A mower's blade motor sits in a round cup that moves up and down through an opening in the tub. Seal the gap between the two, whatever the height.

The datum is the top face of the tub's collar. The collar has a bore of 125 mm and a wall 3 mm thick, and a ring clamps your part onto that face. The cup's underside is 83 mm across and lies 27 to 97 mm below the datum, 62 mm in the middle of its travel. A shield clamps your part to its outer edge, outside a diameter of 75 mm. Both clamps close to 1.6 mm. The cup's side grows to 87 mm in diameter higher up.

Wet clippings, grit and hose water come from below, at 0 to 40 °C. The force to move it should be small beside the lift's 100 N. One per mower, 20,000 a year.

The part must span 27 to 97 mm, so it folds rather than stretches. Five folds run between diameters of 98 and 122 mm, which at the middle height leaves 1.5 mm to the collar's bore and 3 mm between their inner side and the cup. With the cup at 27 mm the panels lie flatter, and each reaches 13.4 mm across instead of 12. Shared between the inner and outer edges, that leaves about 0.8 mm to the collar; were it all to go outward, 0.1 mm would be left.

The nine slanting panels are each 13.6 mm long. Laid end to end they make 122 mm, so at 97 mm they are still slack. They are about 1.2 mm thick and stack to some 11 mm, well under the 27 mm left at the top. It is moulded at the middle height, so it bends about equally both ways.

A flange at each end is 2 mm thick. The clamps squeeze it by a fifth, and it seals without a separate ring.

EPDM stands water, sun and cold. It is pressed over a core and must stretch by 58.4 / 46.4, or 26%, to come off, which this rubber does easily.

The part in build123d (millimetres):

```python
"""Bellows. z = 0 is the underside of its lower flange."""

from build123d import *

CUT_HEIGHT = 55
CUP_Z = CUT_HEIGHT + 33
COLLAR_Z = 150
BELLOWS_T = 2


def turned(*profile):
    """A round piece from its half section (r, z)."""
    with BuildPart() as piece:
        with BuildSketch(Plane.XZ):
            Polygon(*profile, align=None)
        revolve(axis=Axis.Z)
    return piece.part


seat = COLLAR_Z - CUP_Z + BELLOWS_T
top, low, folds = seat - 3, BELLOWS_T + 1, 5
outer = [(49 if k % 2 else 61, top + (low - top) * k / (2 * folds - 1)) for k in range(2 * folds)]
inner = [(r - 2.6, z) for r, z in outer[::-1]]

result = turned((58.4, seat + BELLOWS_T), (67, seat + BELLOWS_T), (67, seat), (61, seat), *outer, (49, 0), (38, 0), (38, BELLOWS_T), (46.4, BELLOWS_T), *inner)
```
